Inside a toy's flat gearbox, this wheel takes the motor's worm and passes the motion to the next gear. It turns on a fixed 2 mm steel pin, greased, at about 455 rpm.

Datum: the pin's axis, with z 0 at the wheel's lower end. Fixed bosses lie at z −0.15 and z 9.1.

The worm has one start, module 0.5 and a pitch radius of 2.5 mm. Its axis passes 8 mm from the pin, at z 6.95. The next gear has 40 teeth of module 0.8, 20°, with a profile shift of −0.3. It lies from z 0 to 2.6, has a tip radius of 16.6 mm and stands 20.8 mm away.

When the toy is held, 22 mN m passes through. We make 60,000 gearboxes a year.

The distances set both tooth counts: (8 − 2.5)/0.25 = 22 for the worm, and 20.8/0.4 − 40 = 12 for the pinion. Acetal runs well on a steel pin, and one moulding joins the two sets of teeth.

A pinion of 12 teeth would be undercut, so it has a shift of +0.3, which the next gear's −0.3 balances. Its teeth see 22/4.8 = 4.6 N, or about 7 MPa at their roots.

The pinion is 3.4 mm long, though its mate is only 2.6. The upper teeth reach out over the big gear's rim, and the extra 0.8 mm keeps them clear of it.

The upper teeth run from there to z 8.95, 2 mm past the worm's axis. They are straight, not hollowed to the worm, so the piece draws out of a simple mould parted at the step. A bore of 2.15 mm gives the pin 0.15 mm of play.

The part in FreeCAD (millimetres):

```python
"""Worm wheel."""

import FreeCAD as App
import Part
from FreeCAD import Vector
from math import acos, cos, pi, radians, sin, tan

CELL = 10  # half the length of the cylinder that cuts the bore
FINE, COARSE, BACKLASH, SHIFT = 0.5, 0.8, 0.15, 0.3  # modules of the worm and of the spur stages
PINION = 12
WORM_WHEEL = 22
LOW = 2.1
LEVEL = 3.4
WORM_FACE = 4
PIN = 2
PIN_PLAY = 0.15
MOTOR_Z = 9.05


def involute(teeth, module, shift=0, backlash=BACKLASH):
    """Spur teeth of 20 degrees, with one tooth on +x."""
    pitch = module * teeth / 2
    base, tip, root = pitch * cos(radians(20)), pitch + (1 + shift) * module, pitch - (1.25 - shift) * module
    thickness = module * (pi / 2 + 2 * shift * tan(radians(20))) - backlash / 2
    roll = lambda r: tan(acos(min(base / r, 1))) - acos(min(base / r, 1))
    half = lambda r: thickness / 2 / pitch + roll(pitch) - roll(r)
    at = lambda r, angle: Vector(r * cos(angle), r * sin(angle), 0)
    low = max(base, root + 0.1)
    middle = (low + tip) / 2
    step = 2 * pi / teeth
    edges = []
    for i in range(teeth):
        a = i * step
        edges += [
            Part.LineSegment(at(root, a - half(low)), at(low, a - half(low))).toShape(),
            Part.Arc(*[at(r, a - half(r)) for r in (low, middle, tip)]).toShape(),
            Part.LineSegment(at(tip, a - half(tip)), at(tip, a + half(tip))).toShape(),
            Part.Arc(*[at(r, a + half(r)) for r in (tip, middle, low)]).toShape(),
            Part.LineSegment(at(low, a + half(low)), at(root, a + half(low))).toShape(),
            Part.Arc(
                at(root, a + half(low)), at(root, a + step / 2), at(root, a + step - half(low))
            ).toShape(),
        ]
    return Part.Face(Part.Wire(edges))


def make_worm_wheel():
    pinion = involute(PINION, COARSE, SHIFT).extrude(Vector(0, 0, LEVEL))
    wheel = involute(WORM_WHEEL, FINE, backlash=0.2).extrude(
        Vector(0, 0, MOTOR_Z + WORM_FACE / 2 - LOW - LEVEL)
    )
    wheel.translate(Vector(0, 0, LEVEL))
    bore = Part.makeCylinder((PIN + PIN_PLAY) / 2, 2 * CELL)
    return pinion.fuse(wheel).cut(bore).removeSplitter()


result = make_worm_wheel()
Part.show(result)
```
